Track rollers under a side beam stop our travelling bridge from tipping. This part carries one roller on a keeper plate.

Datum is the keeper's outer face. The side beam is a 127 mm square tube: its near side stands 15.8 mm out from the datum, and its corner radius is 9.5 mm. The roller must run on the flat of the beam's underside. It is 32 mm in diameter and 14 mm wide, and begins 0.6 mm beyond its seat. Its stud is 25 mm long, M12 × 1.5, with the first 13 mm plain.

The beam can press on the roller with 3,000 N when the bridge runs into its end buffers. Four a machine, 800 a year.

The flat of the beam starts 15.8 + 9.5 = 25.3 mm from the keeper, so the boss is 26 mm long and the whole roller runs on it.

The boss passes under the beam too. At 25.4 mm in diameter it stays 3.3 mm clear while the 32 mm roller touches. I turn it from S235 bar, which welds readily to the keeper.

The force acts 33.6 mm from the keeper: 101 N m. The ring section has a modulus of about 1,530 mm³, so the stress is 66 N/mm².

The first 13 mm of the bore are plain at 12.03 mm and support the stud's smooth part close to the load. The other 13 mm are threaded M12 × 1.5 and take all of the stud's thread.

The part in CadQuery (millimetres):

```python
"""Roller boss. The origin is the middle of the roller's seat and z points to the roller; the keeper's outer face lies at z = -26."""

import cadquery as cq

TRACK_ROLLER, ROLLER_BOSS = (32, 14, 12, 25), (25.4, 26)  # KR32: outside, width, stud, its length

boss = (
    cq.Workplane("XY")
    .circle(ROLLER_BOSS[0] / 2)
    .extrude(-ROLLER_BOSS[1])
    .faces(">Z")
    .workplane(origin=(0, 0, 0))
    .cboreHole(TRACK_ROLLER[2], TRACK_ROLLER[2] + 0.03, 13)
)

result = boss
```
